- 40,000 a year, two in each door lock of a wall-mounted electrical enclosure.
- The pin joins a turning cam to a sliding rod that secures one corner of the door.
- What it passes through, counted from the cam's front face: the cam, 3.5 mm thick with a 5.2 mm hole; a plastic washer, 1 mm thick with a 5.3 mm hole; the rod's flat eye, 3.2 mm thick with a 5.2 mm hole.
- The eye must turn freely through 90° against the cam.
- It is fitted from the front, after cam and rod are in place. Only 24 mm is free there, between the cam and the door. The back is open. It must come out again for service.
- Worst load: 3 N·m on the cam, all taken by one jammed rod at a lever of 14.1 mm, so 212 N across the pin.
- It works inside a sealed box, where some condensation can form.

A headed pin with a clip can be fitted in the 24 mm in front of the cam and taken out again, which a rivet can't. At 40,000 a year I cold head it from C10C wire, roll the groove and zinc plate it.

The shank is 5 mm, 0.2 mm under the holes in cam and eye. The load acts at most 5 mm apart in the two plates, so bending is no more than 212 x 5 / 12.3 = 86 MPa, which soft steel bears without hardening.

The three pieces stack to 7.7 mm. I put the groove 8.3 mm from the head, so 0.6 mm of play keeps the eye free. The groove is 4 mm across its root and 0.75 mm wide, for a DIN 6799 clip 0.7 mm thick.

The head is 8 mm across and 1.5 mm high. It laps the hole by 1.4 mm all round and uses only 3.8 mm of wire, which is an easy upset. The whole pin is 12 mm long, and a 0.5 mm chamfer leads it in.

CAD program (FreeCAD, mm):

```python
"""Pivot pin."""

import FreeCAD as App
import Part
from FreeCAD import Vector

CLIP_GROOVE = 4
CLIP_T = 0.7
PIVOT_D = 5
PIVOT_HEAD = 8
ROD_D = 8
PIVOT_GRIP = ROD_D + 0.3


def pin_profile(d, head, grip):
    """Head, shank and the groove for a DIN 6799 clip."""
    r, root, end = d / 2, CLIP_GROOVE / 2, grip + CLIP_T + 0.05
    return [(0, -1.5), (head / 2, -1.5), (head / 2, 0), (r, 0), (r, grip), (root, grip), (root, end), (r, end), (r, end + 1), (r - 0.5, end + 1.5), (0, end + 1.5)]


profile = pin_profile(PIVOT_D, PIVOT_HEAD, PIVOT_GRIP)

points = [Vector(x, 0, z) for x, z in profile]
face = Part.Face(Part.makePolygon(points + points[:1]))
result = face.revolve(Vector(0, 0, 0), Vector(0, 0, 1), 360)

Part.show(result)
```
